The electronics bay of a small aircraft is closed by a lid that lies flush in the curved upper shell. We need the frame round that opening.

- Datum: nose tip, x aft, y sideways. Opening: x 479 to 870, half width 55 at the front and 32 at the rear, corner radius 17.
- Shell and lid are 1.3 mm thick, with a gap of 0.6 mm between them. The crown falls from 299.5 mm above the floor at x 535 to 273 at x 850; the full surface is supplied.
- Foam tape 1.5 mm thick seals the lid and should be squeezed by about a quarter.
- Two M4 thumb screws hold the lid at x 485.5 and 863.5, on the centreline, and are undone often.
- Two edge clips have 2.2 mm tapping screws at x 838, y ±37, through the shell. The clips turn aside once these are slackened.
- Air suction on the lid: about 10 N. Showers.
- 120 a year.

The frame follows a doubly curved shell and needs a step, a seal face and screw bosses, so I print it in one piece in PA12 from nylon powder. No mould is needed for 120 a year.

A lap 6 mm wide is bonded under the shell round the opening. The ledge inside it lies 1.1 mm below the lid, which squeezes the 1.5 mm tape by 27% where the lid is held down. Both layers are 1.6 mm thick and overlap for 2.5 mm outside the opening, which joins them. The ledge reaches 5 mm inward at the sides and 12 mm at the ends, where the thumb screws need room.

Each thumb screw gets a 10 mm boss with a 5.6 mm hole for a heat-set M4 insert, since threads in nylon would wear with frequent opening. Common M4 inserts want that size; a 5 mm hole is too tight for them. The boss keeps a wall of 2.2 mm. The clip screws are only slackened, not taken out, so they cut their own thread in 1.7 mm holes, in bosses 5.5 mm across.

The two clips at x 838 alone do not keep showers out in flight. Between the front thumb screw and these clips the lid would be free for 352 mm. It is PC-ABS (2300 MPa), and its curved section has a second moment of about 1300 mm⁴, so 10 N of suction would bow it up by 5 × 10 × 352³ / (384 × 2300 × 1300) = 1.9 mm. The tape can follow for only 0.4 mm. So the frame has three more pairs of clip bosses, at x 510, 620 and 730 and y ±56.5, ±50 and ±43.5. Like the pair at x 838 they stand about 3 mm outside the opening, where a clip turned aside clears the lid. No free length is over 110 mm, and even all 10 N on one of them lifts the lid by only 5 × 10 × 110³ / (384 × 2300 × 1300) = 0.06 mm, which the tape follows. This takes six more clips with their screws, and I ask the shell's designer for six more 2.6 mm holes, square to the skin over the new bosses.

The model, in build123d:

```python
"""Avionics rim."""

import math
from bisect import bisect
from functools import cache
from build123d import *

SIDES = (-1, 1)
SEAM = 0.09  # from a skin's edge to the middle of its seam
HULL = [
    (-3, 0, 0, 187, 187, 0.55, 0.55),
    (0, 12, 1, 175, 199, 0.55, 0.55),
    (10, 29, 7, 167, 209, 0.57, 0.59),
    (35, 50, 22, 161.5, 226, 0.62, 0.66),
    (85, 66, 41, 160, 250, 0.68, 0.72),
    (150, 78, 55, 160, 276, 0.69, 0.72),
    (230, 86, 64, 160, 298, 0.69, 0.72),
    (320, 89, 66, 160, 309, 0.69, 0.7),
    (430, 88, 63, 160, 308, 0.68, 0.7),
    (535, 83, 59, 160, 299.5, 0.68, 0.7),
    (610, 77, 53, 166, 292, 0.67, 0.7),
    (700, 68, 45, 174, 283, 0.66, 0.7),
    (850, 52, 29, 186.8, 273, 0.64, 0.7),
    (980, 36, 11, 197.8, 264, 0.59, 0.63),
    (1100, 29, 2, 201, 256, 0.55, 0.55),
    (1238, 25, 1, 201, 251, 0.55, 0.55),
]
LENGTH = 1238
NOSE_Z = 187
THRUST_Z = 226
WAIST_SLOPE = (THRUST_Z - NOSE_Z) / LENGTH
WAIST_ANGLE = math.degrees(math.atan(WAIST_SLOPE))
SHELL, SHELL_DRAFT, CONE_X = 1.3, 2, 980
AVIONICS_HATCH = (479, 55, 870, 32)
HATCH_CORNER = 17
RIM_THICK, RIM_LAP, RIM_LEDGE, RIM_END, RIM_STEP = 1.6, 6, 5, 12, 2.5
GASKET_ROOM = 1.1
CLIP_PLACES = [(510, 56.5), (620, 50), (730, 43.5), (838, 37)]  # x and y on the right; they leave no more than 110 of the lid free
CUT = Mode.SUBTRACT


def upright(spots, d, z0, z1, mode=Mode.ADD, frame=Location()):
    """Bosses or holes along z at each (x, y)."""
    add([frame * Solid.make_cylinder(d / 2, z1 - z0, Plane((x, y, z0))) for x, y in spots], mode=mode)


def spot(frame, x=0, y=0, z=0):
    return (frame * Pos(x, y, z)).position


def way(frame, x, y, z):
    return (spot(frame, x, y, z) - frame.position).normalized()


def sided(frame, side):
    """A frame of the right side, or its twin on the left."""
    flip = lambda v: Vector(v.X, side * v.Y, v.Z)
    return Plane(flip(frame.position), flip(way(frame, 1, 0, 0)), flip(way(frame, 0, 0, 1))).location


def fair(places, values, at):
    """A smooth curve through the values that never overshoots them."""
    k = min(max(bisect(places, at) - 1, 0), len(places) - 2)
    rate = lambda i: (values[i + 1] - values[i]) / (places[i + 1] - places[i])
    mean = lambda p, q: 2 * p * q / (p + q) if p * q > 0 else 0
    p, q = mean(rate(max(k - 1, 0)), rate(k)), mean(rate(k), rate(min(k + 1, len(places) - 2)))
    step = places[k + 1] - places[k]
    t = (at - places[k]) / step
    return (1 - t) ** 2 * ((1 + 2 * t) * values[k] + t * step * p) + t * t * ((3 - 2 * t) * values[k + 1] + (t - 1) * step * q)


def eased(count):
    """Shares from 0 to 1, closer together at both ends."""
    return [k / count - 0.1 * math.sin(math.tau * k / count) for k in range(count + 1)]


def hull_line(x, column):
    root = lambda v: math.sqrt(max(v - HULL[0][0], 0))
    return fair([root(row[0]) for row in HULL], [row[column] for row in HULL], root(x))


def waist(x):
    return NOSE_Z + WAIST_SLOPE * x


def square_to_waist(x, z):
    """The plan, tipped about that point to lie parallel to the waist: shells are trimmed square to their rims."""
    return Pos(x, 0, z) * Rot(0, -WAIST_ANGLE, 0) * Pos(-x, 0, 0)


def hull_quarter(x, side, inset=0, gap=0):
    """Control points (y, z) of the right quarter above (side 1) or below the waist, from the waist on, so far inside the skin."""
    def inward(column, sign):
        turns = [math.radians(a) for a in range(-88, 89, 4)]
        return sign * (min if inset > 0 else max)(sign * hull_line(x + inset * math.sin(a), column) - inset * math.cos(a) for a in turns)

    half, rim = inward(1, 1), waist(x) + side * gap
    flat, crown, full = (0, inward(4, 1), hull_line(x, 5)) if side > 0 else (hull_line(x, 2), inward(3, -1), hull_line(x, 6))
    rise = full * (crown - waist(x))
    return [(half, rim), (half - abs(rise) * math.tan(math.radians(SHELL_DRAFT)), waist(x) + rise), (flat + full * (half - flat), crown), (flat, crown)]


def hull_half(x, side, inset=0, gap=0):
    """Edges of that half of the section, from left to right."""
    quarter = hull_quarter(x, side, inset, gap)
    flat, crown = quarter[-1]
    belly = [Edge.make_line((x, -flat, crown), (x, flat, crown))] if flat else []
    return [Edge.make_bezier(*[(x, -y, z) for y, z in quarter]), *belly, Edge.make_bezier(*[(x, y, z) for y, z in reversed(quarter)])]


def stations(x0, x1):
    a, b = math.sqrt(x0 - HULL[0][0]), math.sqrt(x1 - HULL[0][0])
    return [(a + (b - a) * share) ** 2 + HULL[0][0] for share in eased(max(math.ceil((b - a) / 0.6), 2))]


@cache
def hull_sheet(x0, x1, side, outer, inner):
    """The upper or lower half of the layer between two insets."""
    def section(x):
        a, b = hull_half(x, side, outer, SEAM), hull_half(x, side, inner, SEAM)
        return Wire([*a, Edge.make_line(a[-1] @ 1, b[-1] @ 1), *b, Edge.make_line(b[0] @ 0, a[0] @ 0)])

    return Solid.make_loft([section(x) for x in stations(x0, x1)])


def on_hull(x, side):
    """A frame on the top (side 1) or belly line, with z out of the skin."""
    column = 4 if side > 0 else 3
    slope = (hull_line(x + 1, column) - hull_line(x - 1, column)) / 2
    return Plane((x, 0, hull_line(x, column)), (1, 0, slope), (-side * slope, 0, side)).location


def on_shoulder(x, y):
    """A frame on the upper right skin, with z out of it."""
    def at(x, y):
        edge = hull_half(x, 1)[-1]
        return min((edge @ (k / 400) for k in range(401)), key=lambda p: abs(p.Y - y))

    along = at(x + 10, y) - at(x - 10, y)
    return Plane(at(x, y), along, along.cross(at(x, y + 2) - at(x, y - 2))).location


def hatch_outline(hatch, grow=0, ends=None):
    """The hatch in plan, grown at its sides and at its ends."""
    x0, w0, x1, w1 = hatch
    ends = grow if ends is None else ends
    with BuildSketch(Plane(square_to_waist((x0 + x1) / 2, (hull_line(x0, 4) + hull_line(x1, 4)) / 2)).offset(-90)) as outline:
        Polygon((x0 - ends, -w0 - grow), (x1 + ends, -w1 - grow), (x1 + ends, w1 + grow), (x0 - ends, w0 + grow), align=None)
        fillet(outline.vertices(), HATCH_CORNER + grow)
    return outline.sketch


def hatch_screws(hatch):
    return [on_hull(x, 1) for x in (hatch[0] + RIM_END / 2 + 0.5, hatch[2] - RIM_END / 2 - 0.5)]


def hatch_band(hatch, insets, outside, inside):
    """A layer under the top of the hull, between two outlines of the hatch."""
    with BuildPart() as band:
        add(hull_sheet(0, CONE_X, 1, *insets))
        extrude(hatch_outline(hatch, *outside), 150, mode=Mode.INTERSECT)
        extrude(hatch_outline(hatch, *inside), 150, mode=CUT)
    return band.part


hatch = AVIONICS_HATCH
clips = [sided(on_shoulder(x, y), side) for x, y in CLIP_PLACES for side in SIDES]

lap, ledge = SHELL + 2 * SEAM, SHELL + GASKET_ROOM
with BuildPart() as rim:
    add(hatch_band(hatch, (lap, lap + RIM_THICK), [RIM_LAP], [0]))
    add(hatch_band(hatch, (ledge, ledge + RIM_THICK), [RIM_STEP], [-RIM_LEDGE, -RIM_END]))
    for seat in hatch_screws(hatch):
        upright([(0, 0)], 10, -10, -ledge - 0.6, frame=seat)
        upright([(0, 0)], 5.6, -11, 0, CUT, seat)  # heat-set insert M4
    for seat in clips:
        upright([(0, 0)], 5.5, -7.5, -ledge - 0.3, frame=seat)
        upright([(0, 0)], 1.7, -8, 0, CUT, seat)

result = rim.part
```
